Between the two side plates at each end of a swimming robot there is a gap 430 mm wide that should be filled with buoyancy, at least 60 kg of lift for both ends together. In side view, with x from the robot's middle and y from its deck, the frame ends at x 550, its zinc anodes reach x 555 between y 470 and 490, and screw heads reach y 174. A duct closes the corner along a 45° line from (697, 186) to (871, 360). A wheel beam begins at x 820, a swivelling wheel sweeps to x 750 beyond y 460, and the ship's hull lies at y 660. Two M10 rods can cross the gap at (600, 300) and (680, 370). Screw heads with 24 mm washers stand 6.4 mm proud of the side plates at (640, 282) and (690, 282). Working depth is 30 m; four robots are built a year.

I fill the gap with layers, because thick foam blocks are hard to buy and to cut. There are five, each 85.5 mm thick, and two M10 rods through 11 mm holes hold the stack. Layers of 86 mm would make exactly 430 mm and leave no room for the paint: with 0.1 mm on each of ten faces the stack would grow to 431 mm, and the last layer would jam. At 85.5 mm the painted stack measures 428.5 mm and goes in with 1.5 mm to spare, which costs 0.4 kg of lift in all.

Closed-cell PVC foam of 100 kg/m³ stands about 2 MPa, and 30 m of water brings 0.3. The outline is milled from slab without a mould, then sealed with paint.

Its shape follows the neighbours. The 45° edge runs about 8 mm from the duct, the side toward the frame keeps 10 mm from its tubes and 5 mm from its anodes, and the step back to x 735 clears the swivelling wheel by 15 mm. At y 600 it stays 60 mm off the hull.

Two 32 mm holes make room for the screw heads. Only the outer layers need them, but with them in every layer there is a single part.

The area is about 820 cm², so one layer has 7.02 L and lifts 7.02 × (1.025 − 0.1) = 6.5 kg. Ten give 65 kg.

The model, in CadQuery:

```python
"""Wedge float."""

import cadquery as cq

CLEAR = {3: 3.4, 4: 4.5, 5: 5.5, 6: 6.6, 8: 9, 10: 11, 12: 13, 16: 17}  # clearance holes
TUBE = 50
FRAME_Z = 190
RIB_IN = FRAME_Z + TUBE / 2
COLLAR_BEHIND = 150
PRESS_COLLARS = (COLLAR_BEHIND, 270)  # with PRESS_MOUTH's y they give the two rows of screw heads, at y 162 and 282
PRESS_MOUTH = (665, 12, 440)
FOOT_SCREW = 25
WEDGE, WEDGE_LAYERS, WEDGE_RODS = [(560, 185), (685, 185), (810, 310), (810, 420), (735, 460), (735, 600), (560, 600)], 5, [(600, 300), (680, 370)]
WEDGE_PLAY = 0.5  # each layer is thinner by this, which leaves room for the paint on its two faces
PRESS_FEET = [(PRESS_MOUTH[0] + k * FOOT_SCREW, PRESS_MOUTH[1] + behind) for behind in PRESS_COLLARS for k in (-1, 1)]

thick = 2 * RIB_IN / WEDGE_LAYERS - WEDGE_PLAY
upright = cq.selectors.ParallelDirSelector(cq.Vector(0, 0, 1))
inside = cq.selectors.NearestToPointSelector((*WEDGE[4], 0))

result = (
    cq.Workplane("XY")
    .polyline(WEDGE)
    .close()
    .extrude(thick / 2, both=True)
    .edges(upright - inside)
    .fillet(10)
    .edges(inside)
    .fillet(15)
    .faces(">Z")
    .workplane(origin=(0, 0, 0))
    .pushPoints(WEDGE_RODS)
    .hole(CLEAR[10])
    .faces(">Z")
    .workplane(origin=(0, 0, 0))
    .pushPoints(PRESS_FEET[2:])
    .hole(32)  # room for screw heads
)
```
